- Job: hold the lift gear of a wafer stage by finger pressure, so that a brushed handle doesn't change the sample's height. Half a turn must free it.
- It works radially. Radii count from the gear's axis, heights from the lock's own axis.
- Pedestal wall: an M8 thread that ends outside at radius 43.5.
- Surface to clamp: the gear's bronze drum, Ø45.95 and 5 mm high, centred on height 0.
- Gear teeth: Ø51.8, starting at +2.5, directly above the drum.
- Handles sweep past outside the pedestal, with their undersides at +13.8. A Ø24 knob stands to the side and below, its axis about 26 mm from the lock's.
- Used by hand, without tools, in clean room air.
- Quantity: 30 a year.

An M8 thread has a radius of 4 mm, but the gear's teeth begin only 2.5 mm above the screw's axis. The screw therefore ends in a plain Ø4 tip, which passes 0.5 mm under the teeth. The tip is 6 mm long, so the thread stops at radius 29, 3 mm outside them.

From tip to head the screw measures 24 mm. When it clamps, the head still stands 3.5 mm off the pedestal, so all the force goes into the drum, and about 14.5 mm of thread is engaged.

The Ø18 × 7 head gives the fingers a grip and stays 4.8 mm below the sweeping handles. A Ø6.4 relief, 2 mm long, lets the threading tool run out behind the head.

Phosphor bronze is no harder than the bronze drum, so it marks the drum less than a steel tip would. At thirty a year the screw is turned from bar, with tip, thread and head in one chucking.

The part in build123d (millimetres):

```python
"""Height lock. A thumb screw that clamps the lift gear's drum.
z runs outward along the screw's axis; z = 0 is the head's underside, which stands at radius 47 when the screw clamps."""

from build123d import *

RELIEF = {4: (3, 1.5), 8: (6.4, 2), 12: (10.5, 2)}  # behind a thread: diameter, length
EDGE = 0.4
KEY_M = 8
BINDER_L = 24
BINDER_TIP = 6
BINDER_TIP_D = 4
BINDER_HEAD = (18, 7)


def outline(*points):
    """Half section of a turned piece through the points (diameter, z)."""
    with BuildSketch(Plane.XZ) as section:
        with BuildLine():
            Polyline(*[(d / 2, z) for d, z in points], close=True)
        make_face()
    return section.sketch


def steps(start, *stages, bore=0):
    """Half section of a stepped round that begins at z = start; a stage is (diameter, z of its end)."""
    points = [(bore, start)]
    for d, end in stages:
        points += [(d, points[-1][1]), (d, end)]
    return outline(*points, (bore, points[-1][1]))


def rims(part, *which):
    """The circular edges (diameter, z) about the z axis."""
    circles = part.edges().filter_by(GeomType.CIRCLE)
    return [e for e in circles for d, z in which if abs(2 * e.radius - d) < 0.001 and (e.arc_center - Vector(0, 0, z)).length < 0.001]


(head, high), (neck, relief), start = BINDER_HEAD, RELIEF[KEY_M], BINDER_TIP - BINDER_L
with BuildPart() as screw:
    revolve(steps(-BINDER_L, (BINDER_TIP_D, start), (KEY_M, -relief), (neck, 0), (head, high)))
    chamfer(rims(screw, (BINDER_TIP_D, -BINDER_L), (head, 0), (head, high)), EDGE)
    chamfer(rims(screw, (KEY_M, start)), 0.6)

result = screw.part
```
